In a robot vacuum the blower's warm exhaust must leave through the rear wall and not spread among the electronics. This part joins the two.

- The blower's outlet is a rigid duct, 40 mm wide and 18 mm high outside, with 2 mm corners. It ends 150 mm behind the robot's centre.
- The wall's inner face has a radius of 161.6 mm about the same centre at the outlet's height, and narrows by 0.6° toward the floor.
- The vents are 88 holes of 2.5 mm in a field 107.5 mm wide and 16 mm high, centred behind the outlet. All of them should be used.
- Blower and wall may each be some tenths of a millimetre out of place, and the blower vibrates.
- A foam muffler, 40 x 18 x 3 mm, is pressed into the part behind the outlet's end.
- On each side a motor, 27.7 mm across, is lowered in later in front of the part's upper edge. Its axis is 52 mm beside the robot's centre and 135 mm behind it, so the part must stay more than 148.9 mm behind the centre there.
- The part is pushed onto the blower on the bench. Blower and part are then lowered into place together, with no access afterwards.
- 60,000 are needed a year.

Nothing can be fastened once the blower is in, so the seal has to come from the part's own spring. That means rubber, and EPDM stands warm air well. It is compression moulded with 1.2 mm walls, 1.7 mm at the sleeve and 2.7 mm at the sleeve's shoulder.

A sleeve with an opening of 39 x 17 mm goes over the 40 x 18 mm outlet for 3 mm. Stretched by about 3 % round its edge, it holds without a clamp. Behind the duct's end the opening narrows to 37 x 15 mm, as wide as the duct is inside. That gives it a shoulder, which sets the 3 mm and keeps them: with a straight opening the boot could slip further onto the duct, and the rim would lose as much of its pressure. The narrow part is 3.1 mm long, and the foam muffler is squeezed into it.

Behind the sleeve the boot widens to 110 x 18 mm inside, enough to enclose the whole field of vents. Its rim follows the wall's curve and is 0.8 mm too long, so it is pressed on when the blower is in place. With blower and wall each 0.3 mm out, the gap is 0.6 mm, and the rim still presses by 0.2 mm. If it were only 0.3 mm too long, 0.3 mm would stay open there and warm air would leak past. The rubber passes little vibration to the wall.

The rim rubs on the wall all the way down, by about 0.25 mm at the wall's upper edge and by 0.8 mm at the end. It is therefore dusted with talc before the blower is lowered. On its way it crosses three openings for the dock's window and contacts, which are still empty and lie 3 to 16 mm below the wall's upper edge. It would spring into them and catch on their lower edges by 0.4 to 0.6 mm, so a thin plastic sheet is first hung over the wall's edge, 20 mm down inside. The rim slides over the sheet and comes to rest below it, and the sheet is drawn out again.

The chamber is 8.5 mm deep in the middle. Since the wall curves toward the blower, only about 1.8 mm remain at the outermost vents, which will pass less air than the others.

The model, in CadQuery:

```python
"""Exhaust boot. A rubber sleeve on the blower's outlet. It spreads behind all the vents, and its lip presses on the wall round them.
The z axis runs through the robot's centre, from the lid at z = 0 down toward the floor; the rear is toward -y."""

import math
import cadquery as cq

DRAFT = 0.6
WALL = 3  # hull
RADIUS = 165
SEAM_Z = 5  # the wall's upper edge, where its outside has that radius
VENT_PITCH = 5
VENT_COLUMNS = 22
OUTLET_X, OUTLET_Z, OUTLET_Y = 20, (38.5, 56.5), -150


def wall_r(z, inset=0):
    return RADIUS - inset - (z - SEAM_Z) * math.tan(math.radians(DRAFT))


def barrel(inset):
    """All that lies inside the side wall."""
    return (
        cq.Workplane("XZ")
        .polyline([(0, -6), (wall_r(-6, inset), -6), (wall_r(90, inset), 90), (0, 90)])
        .close()
        .revolve(360, (0, 0, 0), (0, 1, 0))
    )


(z0, z1), wide, wall = OUTLET_Z, VENT_COLUMNS * VENT_PITCH / 2, 1.2


def plenum(grow):
    back = [(39, OUTLET_Y - 3.1 + grow), (46, OUTLET_Y - 1 + grow), (wide + grow, OUTLET_Y - 1 + grow), (wide + grow, -RADIUS - 5)]
    return (
        cq.Workplane("XY", origin=(0, 0, z0 - grow))
        .polyline(back + [(-x, y) for x, y in back[::-1]])
        .close()
        .extrude(z1 - z0 + 2 * grow)
    )


def sleeve(grow, end):
    start = -OUTLET_Y - 3
    return (
        cq.Workplane("XZ", origin=(0, -start, (z0 + z1) / 2))
        .rect(2 * (OUTLET_X + grow), z1 - z0 + 2 * grow)
        .extrude(end - start)
        .edges("|Y")
        .fillet(2 + grow)
    )


boot = (
    plenum(wall)
    .intersect(barrel(WALL - 0.8))  # the rim is 0.8 too long, so that it presses on the wall
    .union(sleeve(wall, -OUTLET_Y + 2.5))
    .cut(plenum(0))
    .cut(sleeve(-0.5, -OUTLET_Y))
    .cut(sleeve(-1.5, -OUTLET_Y + 3.5))  # narrower behind the duct's end, which meets a shoulder there
)

result = boot
```
